- Outdoor deck where a 2 kg quadcopter lands and charges. One per station, 3,000 a year.
- Datum: middle of the supporting rim's top face; x toward the aircraft's nose.
- Rim: 434 × 410 mm opening with an 8 mm kerb; screw bosses at x ±226, y ±238. Stay within 536 × 550.
- Aircraft: sits at z -20 on four 20 × 10 mm PTFE feet at x -59 and 90, y ±40. It may arrive 40 mm off.
- Its camera, 54 mm wide, hangs at x 118 to 175, 17 mm above the feet's faces. Rear motors: 130 mm above them at x -171, y ±171.
- Charger: underneath, centred at x -27, screws on 56 × 84 mm, coil 9 mm above its ears, as near the aircraft as possible.
- Air hoses, 80 mm bore, end at z -23.5, x -126 (supply) and 160 (return). They stand on the cooler's drained drip tray and the supply's fan is sealed, so rain may fall into both. The aircraft's tail, at x -74, wants cold air 12 mm above the feet.
- Rain leaves by an 11 mm bore hose at x 70.

Gravity does the centring here. A funnel leads to a seat of 173 × 94 mm, which gives the feet 2 mm of play a side. It slopes 32° at its ends and 45° at its sides. An aircraft that lands too far forward or back has two feet on the slope and two that drag on the level seat. With half the weight on each pair it slides unless friction passes tan 16° = 0.29; clean PTFE on plastic has 0.1 to 0.2. It reaches 45 mm out lengthwise and sideways. Two humps carry its sides on upward, and a trough in the front slope makes room for the camera. A front foot can come down in that trough, so diagonal errors need a landing test. So do sideways ones: 40 mm off, the outer feet stand 38 mm up the side, and if the rotors stop there the aircraft can tip toward its low side, where the rear motor strikes the hump before 20°. The pad can't prevent that, so this is asked of the aircraft's designer: from the first touch the rotors must hold it level, through a descent of up to 38 mm, and stop only when all four feet are down.

The pad is one ASA moulding of 518 × 538 mm with 3.5 mm walls, so only that much plastic lies between charger and aircraft.

Slotted grilles pass the air, with spigots below for the hoses. Seven level slots in the rear slope blow into the tail; they are cut level so that they form in the mould's own direction. The seat drains through a sump 3 mm deep and a spout of 7 mm bore. The mounting screws sit in wells near the corners, outside the rim's kerb.

The model, in FreeCAD:

```python
"""Landing pad. z = 0 is the ground, 367 below the rim's top face."""

import math
import FreeCAD as App
import Part
from FreeCAD import Vector

RIM_TOP = 367
PAD_HALF_W, PAD_HALF_D, PAD_WALL, DECK_Z, HUMP_Z = 259, 269, 3.5, 417, 480
VALLEY_Z, SEAT_Z = 372, 347
GABLE = [(208, DECK_Z, 0), (0, 436, 60)]
HUMP_FRONT_VIEW = [(202, 400, 0), (135, HUMP_Z, 80)]
HUMP_SIDE_VIEW = [(266, 405, 0), (236, 490, 12), (50, VALLEY_Z, 20)]
SEAT, FUNNEL = [(-71, -47, 5), (102, -47, 5), (102, 47, 5), (-71, 47, 5)], (32, 45)  # degrees at the ends and the sides
BANKS = [(248, 371, 0), (222, 380, 20), (158, 383, 20), (-151, 397, 20), (-222, 380, 20), (-248, 371, 0)]  # carry the funnel's ends up out of the valley
TROUGH, TROUGH_Z, TROUGH_SLOPE = [(96, -23, 5), (188, -23, 12), (188, 23, 12), (96, 23, 5)], 350, 50  # room for the gimbal
PAD_SCREWS = [(x, y) for x in (-226, 226) for y in (-238, 238)]
DUCT_X, DUCT_D, DUCT_WALL, GRILLE_D, GRILLE_SLOT, GRILLE_PITCH = (-126, 160), 84, 2, 72, 5, 7.5  # supply and return
NOZZLE_X, NOZZLE_Z, NOZZLE_SLOT, NOZZLE_SLOTS, NOZZLE_DRAFT = (-104, -78), 355, 4.6, 7, 2  # behind the seated aircraft's tail
DRAIN_AT = (70, 0)
SUMP_DEPTH = 3
HOSE_D = 14
HOSE_WALL = 1.5
COIL_AT = (-27, 0)
CHARGER_SCREWS = (56, 84)
COOLER_SPIGOT_Z = 243.5
DUCT_LENGTH = 75
FAN_T = 25

XZ = App.Rotation(Vector(1, 0, 0), 90)  # normal -y
YZ = App.Rotation(Vector(1, 1, 1), 120)  # normal +x


def slope(degrees):
    return math.tan(math.radians(degrees))


def grid_of(across, along, at=(0, 0)):
    return [(at[0] + i * across / 2, at[1] + j * along / 2) for i in (-1, 1) for j in (-1, 1)]


def oblong(across, along, radius, at=(0, 0)):
    return [(at[0] + i * across / 2, at[1] + j * along / 2, radius) for i, j in ((-1, -1), (1, -1), (1, 1), (-1, 1))]


def both_sides(half):
    """A whole outline from its half at +u, given from the bottom up."""
    return [*half, *((-u, *rest) for u, *rest in reversed(half) if u)]


def moved_in(points, inset):
    """The outline with all its sides moved inward."""
    out = []
    for before, here, after in zip(points[-1:] + points[:-1], points, points[1:] + points[:1]):
        a = (Vector(*here[:2]) - Vector(*before[:2])).normalize()
        b = (Vector(*after[:2]) - Vector(*here[:2])).normalize()
        shift = Vector(-a.y - b.y, a.x + b.x, 0) * (inset / (1 + a.dot(b)))
        radius = here[2]
        out.append((here[0] + shift.x, here[1] + shift.y, radius and max(radius - math.copysign(1, a.cross(b).z) * inset, 0.5)))
    return out


def outline(points, inset=0, height=0):
    """The face within an outline with rounded corners."""
    points, runs = moved_in(points, inset), []
    for before, here, after in zip(points[-1:] + points[:-1], points, points[1:] + points[:1]):
        at = Vector(here[0], here[1], height)
        a = (Vector(before[0], before[1], height) - at).normalize()
        b = (Vector(after[0], after[1], height) - at).normalize()
        if here[2]:
            half = math.acos(max(-1, a.dot(b))) / 2
            reach = here[2] / math.tan(half)
            middle = (a + b).normalize() * (here[2] / math.sin(half) - here[2])
            runs.append([at + a * reach, at + middle, at + b * reach])
        else:
            runs.append([at])
    edges = []
    for run, following in zip(runs, runs[1:] + runs[:1]):
        if len(run) == 3:
            edges.append(Part.Arc(*run).toShape())
        if (following[0] - run[-1]).Length > 1e-6:
            edges.append(Part.LineSegment(run[-1], following[0]).toShape())
    return Part.Face(Part.Wire(edges))


def prism(points, low, high, plane, inset=0):
    solid = outline(points, inset, low).extrude(Vector(0, 0, high - low))
    solid.Placement = App.Placement(Vector(0, 0, 0), plane)
    return solid


def blend(faces):
    return Part.makeLoft([face.OuterWire for face in faces], True, True)


def stack(points, levels):
    """A drafted solid: one outline at several (height, inset)."""
    return blend([outline(points, inset, height) for height, inset in levels])


def spun(profile):
    """A solid of revolution about z, from corners (radius, height)."""
    corners = [Vector(radius, 0, height) for radius, height in profile]
    face = Part.Face(Part.makePolygon(corners + corners[:1]))
    return face.revolve(Vector(0, 0, 0), Vector(0, 0, 1), 360)


def peg(d, low, high, at, draft):
    """A cone that is d across at low and narrows toward high."""
    length = abs(high - low)
    return Part.makeCone(d / 2, d / 2 - length * slope(draft), length, Vector(at[0], at[1], low), Vector(0, 0, high - low))


def slab(x, y, z):
    return Part.makeBox(x[1] - x[0], y[1] - y[0], z[1] - z[0], Vector(x[0], y[0], z[0]))


def pad_body(inset):
    """Deck, two guide humps, the valley between them and the funnel down to the seat, which catches the aircraft from 45 mm off each way."""
    side_view = both_sides([(300, 200, 0), (300, 400, 0), *HUMP_SIDE_VIEW])
    valley = both_sides([(300, 200, 0), (300, 490, 0), (*HUMP_SIDE_VIEW[1][:2], 0), HUMP_SIDE_VIEW[2]])
    across = lambda half: prism(both_sides(half), -300, 300, XZ, inset)
    deck = across([(300, 200, 0), (300, DECK_Z, 0), *GABLE]).common(prism(valley, -300, 300, YZ, inset))
    humps = across([(HUMP_FRONT_VIEW[0][0], 200, 0), *HUMP_FRONT_VIEW]).common(prism(side_view, -300, 300, YZ, inset))
    banks = prism([(BANKS[-1][0], 200, 0), (BANKS[0][0], 200, 0), *BANKS], -100, 100, XZ, inset)
    body = deck.fuse(humps).fuse(banks).removeSplitter()
    body = body.common(stack(oblong(2 * PAD_HALF_W, 2 * PAD_HALF_D, 10), [(RIM_TOP - 100, inset - 100 * slope(2)), (RIM_TOP + 150, inset + 150 * slope(2))]))
    mouth = [(u + math.copysign(100 / slope(FUNNEL[0]), u), v + math.copysign(100 / slope(FUNNEL[1]), v), 40) for u, v, _ in SEAT]
    body = body.cut(blend([outline(SEAT, -0.4 * inset, SEAT_Z - inset), outline(mouth, -0.4 * inset, SEAT_Z + 100 - inset)]))
    body = body.cut(stack(TROUGH, [(TROUGH_Z + rise - inset, -inset * slope(TROUGH_SLOPE / 2) - rise / slope(TROUGH_SLOPE)) for rise in (0, 50)]))
    body = body.cut(peg(26 + 0.8 * inset, SEAT_Z + 1 - inset, SEAT_Z - SUMP_DEPTH - inset, DRAIN_AT, draft=45))
    return body.cut([peg(13 + 2 * inset, DECK_Z + 2, RIM_TOP + PAD_WALL - inset, at, draft=1) for at in PAD_SCREWS])


DUCT_FOOT = COOLER_SPIGOT_Z + FAN_T
DUCT_TOP = DUCT_FOOT + DUCT_LENGTH


def grille_slots():
    """They run the way that the aircraft slides: 2500 mm2 for the return air, and the rear half of that for the supply."""
    reach = lambda y: math.sqrt((GRILLE_D / 2) ** 2 - (abs(y) + GRILLE_SLOT / 2) ** 2)
    rows, (supply, back) = [k * GRILLE_PITCH for k in range(-4, 5)], DUCT_X
    slots = [(reach(y), (supply - reach(y) / 2, y)) for y in rows] + [(2 * reach(y), (back, y)) for y in rows]
    return [stack(oblong(length, GRILLE_SLOT, 2, at), [(DUCT_TOP + rise, 0.2 - rise * slope(0.6)) for rise in (0, 60)]) for length, at in slots]


def nozzle_part(width, low, y=0):
    (back, front), lean = NOZZLE_X, slope(NOZZLE_DRAFT)
    return stack(oblong(front - back, width, 0, ((back + front) / 2, y)), [(z, (NOZZLE_Z - z) * lean) for z in (low, NOZZLE_Z + 20)])


def nozzle_slots():
    """Level troughs in the funnel's rear slope, open to the supply duct behind: 280 mm2 that blow cold air into the aircraft's tail. The aircraft's feet bridge them."""
    return [nozzle_part(NOZZLE_SLOT, NOZZLE_Z, (k - NOZZLE_SLOTS // 2) * GRILLE_PITCH) for k in range(NOZZLE_SLOTS)]


HOSE_TOP = SEAT_Z - SUMP_DEPTH - PAD_WALL

r, hose = DUCT_D / 2 - DUCT_WALL, HOSE_D - 2 * HOSE_WALL
spigot = [(r - 3.35, 55), (r - 2.6, -11), (r - 0.5, -11), (r - 0.2, 0), (r + 1, 0), (r + 1.6, 55)]
spigots = [spun(spigot).translated(Vector(x, 0, DUCT_TOP)) for x in DUCT_X]
nozzle = nozzle_part(NOZZLE_SLOTS * GRILLE_PITCH + 2.5, NOZZLE_Z - PAD_WALL)

pad = pad_body(0).cut(pad_body(PAD_WALL).cut([*spigots, nozzle]))
pad = pad.cut(slab((-300, 300), (-300, 300), (200, RIM_TOP)).cut(slab((-230, 230), (-150, 150), (300, 400))))
# Air grilles and nozzle, the seat's drain and bosses for the charger
pad = pad.cut(grille_slots() + nozzle_slots())
pad = pad.fuse(peg(hose - 0.2, HOSE_TOP + 1, HOSE_TOP - 12, DRAIN_AT, draft=1))
pad = pad.cut(peg(7, HOSE_TOP - 13, SEAT_Z, DRAIN_AT, draft=0.5))
pad = pad.fuse([peg(7.5, SEAT_Z - 1, SEAT_Z - 13, at, draft=1) for at in grid_of(*CHARGER_SCREWS, COIL_AT)])
pad = pad.cut([peg(2.9, SEAT_Z - 14, SEAT_Z - 2.5, at, draft=0.5) for at in grid_of(*CHARGER_SCREWS, COIL_AT)])
pad = pad.cut([Part.makeCylinder(4.8 / 2, 6, Vector(x, y, RIM_TOP - 1)) for x, y in PAD_SCREWS])

result = pad
Part.show(result)
```
